We need a corner post for a 19-inch rack that holds four battery modules of 450 N each. There are 1,200 a year, four per cabinet. Turned half round, the same post must serve at the rear corner diagonally opposite.

x runs from the rack's middle, y back from the rear face of the modules' ears, z up from the pad. The post stands on a foot at z = 91. The modules are 440 wide, and the standard opening is at least 450. Their lower edges are at z = 172, 327.6, 483.2 and 638.7. M6 screws in cage nuts for 9.5 mm square holes hold the ears at x = 232.55, 18.5 and 132.5 above each edge.

A shelf angle is welded at each level to the face at x = 258, located by a 4 mm pin at y = 28, 23 above the module's edge. A cross rail is riveted at x = 249, z = 158, with 4 mm rivets. Provide for an M6 earth bolt from the front at x = 249, z = 738. Stay within x = 285. With one module half out, a front post carries about 600 N.

An angle gives one leg for the ears and one for the shelves. I fold it from 2 mm S235: the front leg runs from x = 225.5 to 260, which makes a 451 mm opening, and the side leg is 45 deep. It is 709 long and ends at z = 800, above the top module.

Where a cage-nut hole and a round hole lie side by side, about 125 mm² of section remains, so 600 N gives 5 MPa of direct stress. The modules bear on the shelves about 47 mm inside the centre of that section, which adds bending. If the post took all of this 28 N·m alone, on a section modulus of about 250 mm³, that would be 113 MPa more. The sum, just under 120 MPa, is half the yield of S235, so the post is strong enough. Stiffness in handling matters more than strength.

The turret punches the square holes, four per bay, 38 apart; the ears use the outer two. It also draws the M6 earth thread as a collar, 4 mm long in all, so no nut is needed behind. A 4 mm hole at each level takes the jig's pin, and 4.3 mm takes the rivet; these set the rack's geometry before welding. There are also a 12 mm window low down and a column of 5.5 mm holes.

The rack is zinc plated after welding.

The model, in build123d:

```python
"""Right post. 19 inch post: 9.5 mm square holes, 465.1 apart across the rack.

Here y = 0 is the front face of the modules' ears, 2 before the post's front face: y is 2 more than in the brief.
"""

from build123d import *

SHEET = 2
PLINTH_H = 85
FLOOR_Z = PLINTH_H + SHEET
U = 44.45
BAY_Z = [172 + k * 3.5 * U for k in range(4)]
RACK_HALF = 260
RACK_OPEN = 451
RACK_HOLES = 465.1
RACK_TOP = 800
POST_LEG, POST_HOLE_X, BOND_Z = 45, 249, 738
JIG_HOLE, JIG_Y, JIG_Z = 4, 30, 23  # pins through post and support angle set its height for welding
FOOT_T = 4
FRONT_RAIL_Z = 145
RAIL_RIVET_Z, RAIL_RIVET_HOLE = 13, 4.3  # two rivets through the front rail set the width of the rack for welding
POST_WINDOW, POST_WINDOW_AT = 12, (245, 135)
MODULE_H = 151
EAR_HOLE = 57
X, Y, Z = Vector(1, 0, 0), Vector(0, 1, 0), Vector(0, 0, 1)
UP = (Align.CENTER, Align.CENTER, Align.MIN)
CUT = Mode.SUBTRACT


def rounds(centres, d):
    with BuildSketch() as sketch:
        with Locations(*centres):
            Circle(d / 2)
    return sketch.sketch


def oblongs(centres, w, h, r=0):
    with BuildSketch() as sketch:
        with Locations(*centres):
            RectangleRounded(w, h, r) if r else Rectangle(w, h)
    return sketch.sketch


def folded(path, t, inside=None):
    """The section of a sheet t thick that lies on the left of path. Its bends have an inside radius of t, if none is given."""
    points, inside = [Vector(*p) for p in path], inside or t
    ways = [(b - a).normalized() for a, b in zip(points, points[1:])]
    lefts = [Z.cross(way) for way in ways]
    other = [p + (a + b) * (t / (1 + a.dot(b))) for p, a, b in zip(points, lefts[:1] + lefts, lefts + lefts[-1:])]
    bends = [(q, p) if a.cross(b).Z > 0 else (p, q) for p, q, a, b in zip(points[1:], other[1:], ways, ways[1:])]
    with BuildSketch() as sketch:
        Polygon(*points, *reversed(other), align=None)
        for corners, r in zip(zip(*bends), (inside, inside + t)):
            fillet([sketch.vertices().sort_by_distance(corner)[0] for corner in corners], r)
    return sketch.sketch


def prism(sketch, axis, start, end, mode=Mode.ADD):
    """Extrudes a sketch along "x", "y" or "z". The sketch's coordinates are the other two, in that order."""
    plane, way = {"x": (Plane.YZ, X), "y": (Plane.XZ, Y), "z": (Plane.XY, Z)}[axis]
    extrude(sketch.moved(Pos(way * start) * plane.location), amount=abs(end - start), dir=way * (end - start), mode=mode)


def holes(centres, d, axis, start, end):
    prism(rounds(centres, d), axis, start, end, CUT)


def collars(places, d, t):
    """Extruded and tapped holes. Each place lies on the sheet, its z the way the collar is drawn."""
    with Locations(*places):
        Cylinder((d + t) / 2, COLLAR_H[d], align=UP)
        Cylinder(d / 2, 2 * t, mode=CUT)


def row(count, pitch, middle=0):
    return [middle + (k - (count - 1) / 2) * pitch for k in range(count)]


def grid(us, vs):
    return [(u, v) for u in us for v in vs]


COLLAR_H = {3: 1.2, 4: 1.4, 5: 1.8, 6: 2, 8: 3.4}


def facing(point, way, across=None):
    """A place at point whose z runs along way."""
    return Plane(point, across or (Y if abs(way.X) > 0.5 else X), way).location


with BuildPart() as part:
    prism(folded([(RACK_OPEN / 2, SHEET), (RACK_HALF, SHEET), (RACK_HALF, SHEET + POST_LEG)], SHEET), "z", FLOOR_Z + FOOT_T, RACK_TOP)
    heights = [z for bay in BAY_Z for z in row(4, 2 * EAR_HOLE / 3, bay + MODULE_H / 2)]
    prism(oblongs(grid([RACK_HOLES / 2], heights), 9.5, 9.5), "y", 0, 2 * SHEET, CUT)
    prism(oblongs([POST_WINDOW_AT], POST_WINDOW, POST_WINDOW), "y", 0, 2 * SHEET, CUT)
    holes([(POST_HOLE_X, BOND_Z + k * U) for k in range(-14, 2) if k not in (-13, 0)], 5.5, "y", 0, 2 * SHEET)
    holes([(POST_HOLE_X, FRONT_RAIL_Z + RAIL_RIVET_Z)], RAIL_RIVET_HOLE, "y", 0, 2 * SHEET)
    holes([(JIG_Y, z + JIG_Z) for z in BAY_Z], JIG_HOLE, "x", RACK_HALF - SHEET, RACK_HALF)
    collars([facing((POST_HOLE_X, 2 * SHEET, BOND_Z), Y)], 6, SHEET)  # earth bolt

result = part.part
```
